Lower half of the control box of a portable 230 V car-charging cable: it carries the electronics and anchors both cables. Datum (mm): x from mid-length, y from the front, z from the underside.
- 30,000 a year; -30 to 40 °C, IP55.
- Outline corners (±49,3), (±52,0), (±96,0), (±107,11), (±134,94), (±112,108), (±55,115).
- Lid: 1.9 skirt down to z 20, notched 32.5 across round the cable entries, pillars to z 28, 3.5 screws at (0,14.5), (0,102), (±88,16), (±112,90); gasket 3.2 inside the outline, pressed at z 38. Silicone plugs seal the screws' 7.2 wells from below; without them water gets in past the gasket.
- Power board: underside z 9, screws at (±76,27), (-76,89), (76,62).
- 1,000 N on the lid: prop it through 8.2 board holes at (-62,47), (-28.5,58), (17,58), via a logic board at z 37, and (62,66), directly at z 38.6.
- Cable entries: 25 stems with O-rings at (±118.4,46,20), aimed 18° forward.
- Saddles 19 inside these, screws 28 apart, hold 15.5 jackets against 200 N.
- Trim band, 98 wide, hooks under the front.
- Also inside: the entries' locknuts, 32 across flats; the vehicle cable's 4.8 earth core, led along the front wall at z 23; the lid link, a low-voltage lead from the power board to the logic board, whose slack must stay off the mains.

A footstep on the lid, 200 N on each cable and mains inside set the demands. I mould the base in flame-retardant polycarbonate, which insulates and stays tough in frost.

The wall is about 4.1 mm thick up to z 20. There its outer half steps back for the lid's skirt, and a tongue, 1.6 mm thick at the top, runs on to z 38 and presses the gasket. The base's pillars meet the lid's at z 28, so the screws cannot crush the gasket further.

Both entry holes end below the tongue's edge, so no joint cuts the O-ring's seat. The seat is a cone of 23° per side. That is more than the entries' 18°, so a slide moving straight along x can form it.

Four hollow columns, 7 mm across, prop the lid, which would otherwise span the full depth of the box. Under each saddle two ribs bored 13.8 mm bite into the 15.5 mm jacket. A step at z 5.8 catches the trim band.

CAD program (build123d, mm):

```python
"""Base."""

from math import radians, tan
from build123d import *

SLOPE = 0.01  # draft of moulded faces
WALL = 2.5
CLAMP_D = 13.8
FORK_T, FORK_SLOT = 1.6, 4.5  # slotted ribs that pinch a core or the lid link
PILOT = {2.2: 1.9, 2.9: 2.45, 3.5: 3}  # holes for thread-forming screws
CRADLE_PITCH = 4.2
GLAND_D = 25
ENTRY_ANGLE = 18
ENTRY_Y = 46
ENTRY_BOSS_D = 32
SEAM = 20
TONGUE = 38
SKIRT = 1.9
BASE_WALL = 4.1
BAND_W = 98


def end_wall(y):
    return 107 + (y - 11) * tan(radians(ENTRY_ANGLE))


def mirrored(half):
    return [*half, *((-x, y, r) for x, y, r in reversed(half))]


CASE = mirrored([(BAND_W / 2, 3, 0), (BAND_W / 2 + 3, 0, 0), (96, 0, 9), (end_wall(11), 11, 10), (end_wall(94), 94, 10), (112, 108, 20), (55, 115, 200)])
CASE_SCREWS, PILLAR_TOP, CASE_SEAT, WELL_D = [(0, 14.5), (0, 102), (88, 16), (-88, 16), (112, 90), (-112, 90)], 28, 25, 7.2
SADDLE_IN = 19
SADDLE_PITCH = 28
SADDLE_FOOT = 1
BOARD_T = 1.6
POWER_AT = (0, 58, 9)
POWER_SCREWS, POWER_POSTS = [(-76, -31), (-76, 31), (76, -31), (76, 4)], [(38, -29), (58, 28)]
COLUMNS = [(-62, -11), (-28.5, 0), (17, 0), (62, 8)]
COLUMN_D = 7
LOGIC_AT, LOGIC_SIZE = (-10, 58, 37), (116, 60)
BAY_X, BAY_Y, BAY_H = (-98, -12), (96.2, 111.6), 36  # a walled bay keeps the lid link's slack off the mains side
LINK_SLOT = (-78, 30)  # x and z at which the bay's wall pinches the link
EARTH_FORKS = [(-62, 15, 23), (-30, 15, 23)]  # carry the vehicle's earth core along the front wall
PORTS = [Pos(s * end_wall(ENTRY_Y), ENTRY_Y) * Rot(Z=90 - s * (90 + ENTRY_ANGLE)) for s in (1, -1)]  # supply, vehicle; x points outward
ENTRIES = [port * Pos(0, 0, SEAM) * Rot(Y=90.6) * Pos(0, 0, 0.5) for port in PORTS]
SADDLES = [port * Pos(-SADDLE_IN, 0) * Rot(Z=90) for port in PORTS]


def turned(*profile):
    """A profile of (radius, z) revolved about z."""
    with BuildPart() as solid:
        with BuildSketch(Plane.XZ):
            Polygon(*profile, align=None)
        revolve(axis=Axis.Z)
    return solid.part


def post(d, start, end, slope=SLOPE):
    """A boss or core pin along z, d across at start, which widens toward end by slope."""
    return turned((0, start), (d / 2, start), (d / 2 + abs(end - start) * slope, end), (0, end))


def oblong(x0, y0, x1, y1, r=0):
    return [(x0, y0, r), (x1, y0, r), (x1, y1, r), (x0, y1, r)]


def outline(corners, inset=0):
    """The face inside counter-clockwise corners (x, y, radius), with its edges moved in by inset."""
    points, radii = [], []
    for before, (x, y, r), after in zip(corners[-1:] + corners, corners, corners[1:] + corners):
        a, b = Vector(x - before[0], y - before[1]).normalized(), Vector(after[0] - x, after[1] - y).normalized()
        points.append(Vector(x, y) + Vector(0, 0, 1).cross(a + b) * (inset / (1 + a.dot(b))))
        radii.append(r and r - (inset if a.cross(b).Z > 0 else -inset))
    with BuildSketch() as face:
        Polygon(*points, align=None)
        for point, r in zip(points, radii):
            if r:
                fillet(face.vertices().sort_by_distance(point)[0], r)
    return face.sketch


def tiers(corners, *levels):
    """A drafted or bevelled block through levels of (z, inset), or (z, inset, other corners)."""
    with BuildPart() as block:
        for z, inset, *other in levels:
            with BuildSketch(Plane.XY.offset(z)):
                add(outline(other[0] if other else corners, inset))
        loft(ruled=True)
    return block.part


def drafted(corners, start, end, slope=SLOPE):
    """A rib or pocket with that outline at start, which widens toward end by slope."""
    return tiers(corners, (start, 0), (end, -abs(end - start) * slope))


def wire_slot(width, depth):
    """A wire that runs along x is pressed down into it, past a lead-in."""
    r, mouth = width / 2, width / 2 + depth * SLOPE
    with BuildPart() as slot:
        with BuildSketch(Plane.YZ):
            Circle(r)
            Polygon((r, 0), (mouth, depth - 1.5), (mouth + 0.8, depth), (-mouth - 0.8, depth), (-mouth, depth - 1.5), (-r, 0), align=None)
        extrude(amount=2 * FORK_T, both=True)
    return slot.part


def fork(width, left, right, top, foot):
    """A rib across a wire, with its slot."""
    with BuildPart() as rib:
        add(drafted(oblong(-FORK_T / 2, left, FORK_T / 2, right), top, foot))
        add(wire_slot(width, top), mode=Mode.SUBTRACT)
    return rib.part


def entry_bore():
    """The hole for an entry's stem: a conical O-ring seat, wide enough to draw along x."""
    return post(GLAND_D, -BASE_WALL - 0.9, 0, tan(radians(ENTRY_ANGLE + 5)))


def column_top(x):
    """Where the lid bears on a column: the logic board lies between them as far as it reaches."""
    return LOGIC_AT[2] + BOARD_T * (abs(x - LOGIC_AT[0]) > LOGIC_SIZE[0] / 2) - 0.1


with BuildPart() as base:
    add(tiers(CASE, (0, 5), (1.5, 2), (5, 0.15), (SEAM, 0)))
    add(tiers(CASE, (SEAM, SKIRT + 0.2), (TONGUE, SKIRT + 0.4)))  # the tongue inside the lid
    with Locations(ENTRIES):
        add(post(ENTRY_BOSS_D, -3.5, 0, 0))
    add(tiers(CASE, (WALL, 5.5), (3.7, BASE_WALL + 0.17), (TONGUE, BASE_WALL - 0.19)), mode=Mode.SUBTRACT)
    with Locations(ENTRIES):
        add(entry_bore(), mode=Mode.SUBTRACT)
    add(drafted(oblong(-BAND_W / 2, -2, BAND_W / 2, 4.6), 5.8, 0), mode=Mode.SUBTRACT)  # the band's catch
    with Locations(CASE_SCREWS):
        add(post(11, PILLAR_TOP, 1))
        add(post(WELL_D, CASE_SEAT, 0), mode=Mode.SUBTRACT)
        add(post(3.9, CASE_SEAT, PILLAR_TOP, 0), mode=Mode.SUBTRACT)
    with Locations(SADDLES):
        with GridLocations(0, CRADLE_PITCH, 1, 2):
            add(drafted(oblong(-SADDLE_PITCH / 2, -0.8, SADDLE_PITCH / 2, 0.8), SEAM - 1, 1))
        add(Pos(0, 0, SEAM) * Rot(X=90) * post(CLAMP_D, -4, 4, 0), mode=Mode.SUBTRACT)
        with GridLocations(SADDLE_PITCH, 0, 2, 1):
            add(post(6.4, SEAM + SADDLE_FOOT, 1))
            add(post(PILOT[2.9], SEAM + SADDLE_FOOT, 5, -SLOPE), mode=Mode.SUBTRACT)
    with Locations(PORTS):  # keeps the locknut from turning
        add(drafted(oblong(-9, -10, -7, 10), SEAM - 16.1, 1))
    (left, right), (front, rear) = BAY_X, BAY_Y
    add(drafted([(left, front, 0), (right, front, 0), (right, rear, 0), (right - 1.3, rear, 0), (right - 1.3, front + 1.3, 0), (left, front + 1.3, 0)], BAY_H, 2))
    add(Pos(LINK_SLOT[0], front, LINK_SLOT[1]) * Rot(Z=90) * wire_slot(FORK_SLOT, BAY_H - LINK_SLOT[1]), mode=Mode.SUBTRACT)
    for (x, y, z), wall in zip(EARTH_FORKS, (CASE[1][1], CASE[0][1])):
        add(Pos(x, y, z) * fork(FORK_SLOT, wall + BASE_WALL - 1 - y, 5, 7, 2 - z))
    with Locations(POWER_AT[:2]):
        for x, y in COLUMNS:
            with Locations((x, y)):
                add(post(COLUMN_D, column_top(x), 1))
                add(drafted(oblong(-6, -0.8, 6, 0.8), POWER_AT[2], 1))
                add(post(COLUMN_D - 3, column_top(x), WALL, -SLOPE), mode=Mode.SUBTRACT)
        with Locations(POWER_POSTS):
            add(post(3, POWER_AT[2], 1))
        with Locations(POWER_SCREWS):
            add(post(6.4, POWER_AT[2], 1))
            add(post(PILOT[2.9], POWER_AT[2], 2, -SLOPE), mode=Mode.SUBTRACT)

result = base.part
```
